A setting wheel locks the eccentric pin that adjusts a pair of crimping pliers. It lies on the frame and fits the pin's 5.89 mm journal, which has a flat 2.145 mm from its axis. The pin can push round with 1.3 N·m. An M3 screw with a 6.3 mm head holds the wheel, in either of two threaded holes, both 8.1 mm from the axis and 54° apart. Using both holes, the user needs settings mostly 18° apart over about 230°. A retaining ring, 9 mm across, covers the wheel's centre, and the user must see that it turns either way. The maker needs 50,000 a year.

Notches 36° apart are enough, since 54° is one and a half of them: the second hole gives the settings in between. Six notches cover 180°, which the second hole extends to 234°, and leave the rest of the rim whole.

Each notch is 3.2 mm wide, centred on the 8.1 mm circle of the screws. As the wheel's radius is 7.8 mm, the notches are only 1.3 mm deep and easy to stamp. The screw takes 1300 / 8.1 = 160 N, and its head clamps the wheel.

The hard place is the flat in the 6 mm hole, 2.2 mm from the axis. The pin bears on it near one edge, with an estimated 800 MPa at most. So the wheel is 1.5 mm C45, hardened to 48 HRC.

A double-headed arrow, coined 0.2 mm deep in an arc of 5.6 mm radius, stays visible outside the ring. It lies opposite the flat.

CAD program (FreeCAD, mm):

```python
"""Star wheel."""

from math import cos, radians, sin, sqrt

import FreeCAD as App
import Part
from FreeCAD import Vector


def polar(radius, angle):
    return Vector(radius * cos(radians(angle)), radius * sin(radians(angle)), 0)


PIN = 6
WHEEL, WHEEL_THICK, WHEEL_FLAT = 15.6, 1.5, 2.2
NOTCHES, NOTCH, NOTCH_PITCH, NOTCH_CIRCLE = 6, 3.2, 36, 8.1
LOCK_ANGLE = 201
FLAT_ANGLE = LOCK_ANGLE - (NOTCHES - 1) * NOTCH_PITCH / 2
ARROW_R, ARROW_HALF, ARROW_LINE, ARROW_HEAD, ARROW_DEPTH = 5.6, 28, 0.4, 0.9, 0.2  # coined opposite the flat

Z = Vector(0, 0, 1)


def flatted(diameter, flat):
    half = sqrt((diameter / 2) ** 2 - flat**2)
    start, end = Vector(flat, half, 0), Vector(flat, -half, 0)
    arc = Part.Arc(start, Vector(-diameter / 2, 0, 0), end)
    face = Part.Face(Part.Wire([arc.toShape(), Part.LineSegment(end, start).toShape()]))
    return face.rotated(Vector(), Z, FLAT_ANGLE)


notch = Part.makeCylinder(NOTCH / 2, WHEEL_THICK, Vector(NOTCH_CIRCLE, 0, 0))
notches = [notch.rotated(Vector(), Z, LOCK_ANGLE - i * NOTCH_PITCH) for i in range(NOTCHES)]

wheel = Part.makeCylinder(WHEEL / 2, WHEEL_THICK).cut(notches).removeSplitter()
# upright edges at the notch mouths, without the seam of the rim at y = 0
corners = [
    e
    for e in wheel.Edges
    if abs(e.tangentAt(e.FirstParameter).z) > 0.99 and abs(e.CenterOfMass.y) > 0.01
]
wheel = wheel.makeFillet(0.3, corners)
wheel = wheel.cut(flatted(PIN, WHEEL_FLAT).extrude(Vector(0, 0, WHEEL_THICK)))

inner, outer = ARROW_R - ARROW_LINE / 2, ARROW_R + ARROW_LINE / 2
a, b = polar(inner, -ARROW_HALF), polar(inner, ARROW_HALF)
c, d = polar(outer, ARROW_HALF), polar(outer, -ARROW_HALF)
outline = Part.Wire(
    [
        Part.Arc(a, Vector(inner, 0, 0), b).toShape(),
        Part.LineSegment(b, c).toShape(),
        Part.Arc(c, Vector(outer, 0, 0), d).toShape(),
        Part.LineSegment(d, a).toShape(),
    ]
)
arrow = Part.Face(outline).extrude(Vector(0, 0, -ARROW_DEPTH))
for side in (1, -1):
    center = polar(ARROW_R, side * ARROW_HALF)
    triangle = Part.makePolygon(
        [center + polar(ARROW_HEAD, side * (ARROW_HALF + 90) + turn) for turn in (0, 120, 240, 0)]
    )
    head = Part.Face(triangle).extrude(Vector(0, 0, -ARROW_DEPTH))
    arrow = arrow.fuse(head)
arrow = arrow.removeSplitter()
arrow.Placement = App.Placement(Vector(0, 0, WHEEL_THICK), App.Rotation(Z, FLAT_ANGLE + 180))

result = wheel.cut(arrow).removeSplitter()
Part.show(result)
```
